Each rotor arm of a folding spray drone hinges on a cross pin, turned through 90° by hand before and after every outing. The pin passes through two fixed cheeks, each 4 mm thick with a 5 mm bore and 30 mm apart over their outer faces, and between them through the arm's two ears, each 4.9 mm wide and lying close against a cheek. At full thrust the arm pulls across the pin with 1.4 kN, shared by both ears. It must stay put under vibration, resist spray and rain, and come out for service from the side; 900 are needed a year.

At 1.4 kN across two ears, the pin works in double shear. A shank of 4.96 mm turns freely in the 5 mm bores and sees 36 MPa.

Bending is the harder case. If each 700 N acted at the middle of its ear and cheek, 4.5 mm apart, the stress would reach about 270 MPa. Close bores move the load nearer the faces and lower this, but I would use cold-drawn bar and test the joint under load.

Stainless 303 resists the spray and cuts freely, so the pin is turned from bar in one chucking and passivated. The head, 8 mm across and 1.5 mm thick, stops it on one side.

On the other side a groove of 4 mm diameter takes a retaining clip. It begins 30.3 mm from the head, so the clip never pinches the cheeks. It also lies outside them, where the pin carries no bending.

The model, in FreeCAD:

```python
"""Pivot pin."""

import FreeCAD as App
import Part
from FreeCAD import Vector

LEAD = 0.5  # lead-in chamfer of the pin's tip
PIVOT_D = 5
PIVOT_CLIP = (4, 9, 0.7)  # DIN 6799: groove, outside, thickness
ROOT_W = 30


def turned(points):
    """Revolves (radius, z) points about Z."""
    corners = [Vector(r, 0, z) for r, z in points]
    face = Part.Face(Part.makePolygon(corners + corners[:1]))
    return face.revolve(Vector(0, 0, 0), Vector(0, 0, 1), 360)


PIVOT_GROOVE = ROOT_W + 0.3


def pivot_profile():
    r, end = (PIVOT_D - 0.04) / 2, PIVOT_GROOVE + 2.2
    return [(3.5, -1.5), (4, -1), (4, 0), (r, 0), (r, end - LEAD), (r - LEAD, end)]


profile, groove, width = pivot_profile(), PIVOT_CLIP[0] / 2, PIVOT_CLIP[2] + 0.1
pin = turned([(0, profile[0][1]), *profile, (0, profile[-1][1])])
ring = turned([(groove, PIVOT_GROOVE), (PIVOT_D, PIVOT_GROOVE), (PIVOT_D, PIVOT_GROOVE + width), (groove, PIVOT_GROOVE + width)])

result = pin.cut(ring)
Part.show(result)
```
